Four million of these a year: the sheet that makes up the main part of a servo motor's stator, 80 to a motor.

The ring is shrunk into an aluminium frame with a 75 H7 bore, and must stay tight by at least 0.06 mm at room temperature. Inside it runs a ten-pole rotor, 44 mm across, with 0.5 mm of air and about 1 T in the gap. The field alternates at up to 500 Hz. Peak torque is 8.4 N m; a 2 mm dowel through the frame's wall has to stop the stack from turning should the fit go slack when hot.

There are twelve coils, each round its own tooth, with 33 turns of wire 0.88 mm over the enamel. They should lie in tidy layers, and neighbouring coils end up only 0.7 mm apart, so no winding needle fits between them.

With no lane for a needle, the ring has to open for winding. Each sheet is therefore a chain of twelve teeth. The yoke is sheared from every slot's floor to a 0.8 mm hole near the rim, and the 0.6 mm web outside the hole bends as a hinge. One hole is open to the rim, where the chain ends.

The sheet is 0.5 mm electrical steel, stamped, as thin sheets keep eddy currents down. The outside is 75.1 mm for the shrink fit and the bore 45 mm for the air gap.

Teeth are 6.5 mm wide. Each gathers the flux of 11.8 mm of bore, so it runs at 11.8 / 6.5 = 1.8 T, near saturation but no further. The yoke is 3.95 mm deep and carries half of that flux at 1.5 T, rising to about 1.9 T at the hinge holes. The open hole leaves only 2.55 mm of yoke, which would need 2.3 T, so that neck saturates at about 2 T. It is just 0.8 mm long, though: driving the flux through it takes about 0.3 T / μ0 x 0.8 mm = 190 A, against some 3,600 A from each magnet. Tips narrow the slot's mouth to 2.2 mm and keep the coil in. A 2.1 mm notch behind one tooth takes the dowel.

The part in CadQuery (millimetres):

```python
"""Stator lamination, drawn closed.

The shear cuts from the slots' floors to the hinge holes have no width, and are not drawn.
"""

import math
import cadquery as cq

STATOR_D = 75
TEETH = 12
SHEET = 0.5
STATOR_BORE, SHRINK_FIT = 45, 0.1
TOOTH_W, TIP_AT, SLOT_FLOOR, SLOT_MOUTH, SLOT_R = 6.5, 23.4, 33.6, 2.2, 0.5
HINGE_HOLE, HINGE_WEB = 0.8, 0.6
DOWEL_NOTCH = 2.1
DOWEL_NOTCH_FLOOR = 35.6


def polar(radius, degrees):
    return radius * math.cos(math.radians(degrees)), radius * math.sin(math.radians(degrees))


def turned(point, degrees):
    """A point of the plane, turned about the origin."""
    c, s = polar(1, degrees)
    return point[0] * c - point[1] * s, point[0] * s + point[1] * c


def outline(points):
    """A polygon, as thick as the sheet; a third number rounds that corner."""
    body = cq.Workplane("XY").polyline([p[:2] for p in points]).close().extrude(SHEET)
    for p in points:
        if len(p) > 2:
            corner = cq.selectors.NearestToPointSelector((p[0], p[1], SHEET / 2))
            body = body.edges("|Z").edges(corner).fillet(p[2])
    return body


HALF_PITCH = 180 / TEETH


def slot_root(floor, tooth):
    """Where a tooth of that width meets the floor of a slot that lies along x."""
    c, s = polar(1, HALF_PITCH)
    return floor, (floor * s - tooth / 2) / c


def slot_tip(at, mouth):
    """Where the back of a tooth's tip, that far from the axis, meets the side of a slot's mouth."""
    c, s = polar(1, HALF_PITCH)
    return (at - s * mouth / 2) / c, mouth / 2


def on_tooth(point):
    """A point of a slot that lies along x, seen from the next tooth laid along x; or the other way round."""
    return turned((point[0], -point[1]), HALF_PITCH)


def both_sides(side):
    return [(x, -y, *r) for x, y, *r in side] + side[::-1]


def slot_points():
    return both_sides([(STATOR_BORE / 2 - 1, SLOT_MOUTH / 2, SLOT_R), (*slot_tip(TIP_AT, SLOT_MOUTH), SLOT_R / 2),
                       (*on_tooth((TIP_AT, TOOTH_W / 2)), SLOT_R), (*slot_root(SLOT_FLOOR, TOOTH_W), SLOT_R)])


def dowel_notch_points():
    return both_sides([(-STATOR_D / 2 - SHEET, DOWEL_NOTCH / 2, SLOT_R / 2), (-DOWEL_NOTCH_FLOOR, DOWEL_NOTCH / 2, SLOT_R / 2)])


HINGE_AT = (STATOR_D + SHRINK_FIT - HINGE_HOLE) / 2 - HINGE_WEB

slot, notch = outline(slot_points()), outline(dowel_notch_points())
open_hinge = (
    cq.Workplane("XY")
    .pushPoints([(STATOR_D / 2, 0)])
    .slot2D(2 * (STATOR_D / 2 - HINGE_AT) + HINGE_HOLE, HINGE_HOLE)
    .extrude(SHEET)
    .rotate((0, 0, 0), (0, 0, 1), HALF_PITCH)
)

lamination = (
    cq.Workplane("XY")
    .circle((STATOR_D + SHRINK_FIT) / 2)
    .circle(STATOR_BORE / 2)
    .polarArray(HINGE_AT, HALF_PITCH, 360, TEETH)
    .circle(HINGE_HOLE / 2)
    .extrude(SHEET)
)
for i in range(TEETH):
    lamination = lamination.cut(slot.rotate((0, 0, 0), (0, 0, 1), (2 * i + 1) * HALF_PITCH))

result = lamination.cut(open_hinge).cut(notch)
```
